Between the upper and lower doors at the end of a printer, a bare aluminium beam shows. It needs a black facing that looks like one surface with its surroundings.
- Beam: 60 high, with slots 15 and 45 below its top edge that take M5 threads anywhere along them.
- Left and right: steel corner plates on the beam's face, 3 mm thick, 958 apart.
- Above: the upper doors' lower edge is 4 mm over the beam's top. Below: the lower doors' upper edge is 66 mm under it. Both pairs swing outward, and their faces stand 3 mm proud of the beam.
- No load beyond a knock from a print being carried out.
- Quantity: 80 a year.

The facing should sit level with doors and corner plates, so it is 3.04 mm sheet. Aluminium 5052 cut by laser and powder-coated is enough for a piece that carries nothing.

Its length of 956 mm leaves 1 mm to each corner plate. In height it runs from 2 mm above the beam's top to 62 mm below it. That covers both edges of the beam and leaves 2 mm to the upper doors and 4 mm to the lower ones, so neither pair rubs. Two M5 screws hold it in the lower slot, 380 mm either side of the middle. The beam backs it over nearly its whole height, so a knock can't bend it far. The corners are rounded to 2 mm.

The part in build123d (millimetres):

```python
"""Top end fascia. y runs down from the beam's top edge, x along the beam from its middle."""

import math
from collections import namedtuple
from build123d import *

SKIN = 3.04
CLEAR = {3: 3.4, 4: 4.5, 5: 5.5, 6: 6.6, 8: 9}
Series = namedtuple("Series", "grid slot mouth lip wide knee floor core tap web nut")
B8 = Series(30, 8, 8.2, 2.2, 16.5, 5.2, 9, 6.8, 8, 2.2, (16, 4.2, 1.8, 1.6))
BOTH = (-1, 1)
LOW = (Align.CENTER, Align.CENTER, Align.MIN)
CUT = Mode.SUBTRACT


def span(size, middle=0):
    return middle - size / 2, middle + size / 2


FRAME_Y = 647
GRID, POST = B8.grid, 2 * B8.grid
INNER_SLOT = POST - GRID / 2
GUSSET_LEG = 168
GUSSET_WIDE = 62
SEAM = 1
FASCIA_Y = FRAME_Y - GUSSET_LEG - SEAM
END_FASCIA_SCREW = 380
END_FASCIA_HOLES = [(s * END_FASCIA_SCREW, INNER_SLOT) for s in BOTH]


def rounds(d, z0, z1, points=((0, 0),), plane=Plane.XY, mode=Mode.ADD):
    """Cylinders from z0 to z1 over a plane."""
    with Locations(*[Location(plane) * Pos(u, v, min(z0, z1)) for u, v in points]):
        Cylinder(d / 2, abs(z1 - z0), align=LOW, mode=mode)


def bores(d, z0, z1, points=((0, 0),), plane=Plane.XY):
    rounds(d, z0, z1, points, plane, CUT)


def outline(points, plane=Plane.XY):
    """A sketch through corners (u, v) or (u, v, radius)."""
    corners = [tuple(p[:2]) for p in points]
    turning = sum(a[0] * b[1] - a[1] * b[0] for a, b in zip(corners, corners[1:] + corners[:1]))
    with BuildSketch(plane) as sketch:
        Polygon(*(corners if turning > 0 else corners[::-1]), align=None)
        for radius in sorted({p[2] for p in points if len(p) > 2}):
            round_ones = [p[:2] for p in points if len(p) > 2 and p[2] == radius]
            fillet([v for v in sketch.vertices() if any(math.dist((v.X, v.Y), p) < 1e-5 for p in round_ones)], radius)
    return sketch.sketch


def oblong(us, vs, *radius):
    return [(us[0], vs[0], *radius), (us[1], vs[0], *radius), (us[1], vs[1], *radius), (us[0], vs[1], *radius)]


def flat(corners, t, *holes, windows=()):
    """A flat piece: its outline, holes as (diameter, points), and windows."""
    with BuildPart() as sheet:
        extrude(outline(corners), t)
        for window in windows:
            extrude(outline(window), t, mode=CUT)
        for d, points in holes:
            bores(d, 0, t, points)
    return sheet.part


half = FASCIA_Y
holes = END_FASCIA_HOLES
lap = 2

result = flat(oblong(span(2 * half), (-lap, GUSSET_WIDE), 2), SKIN, (CLEAR[5], holes))
```
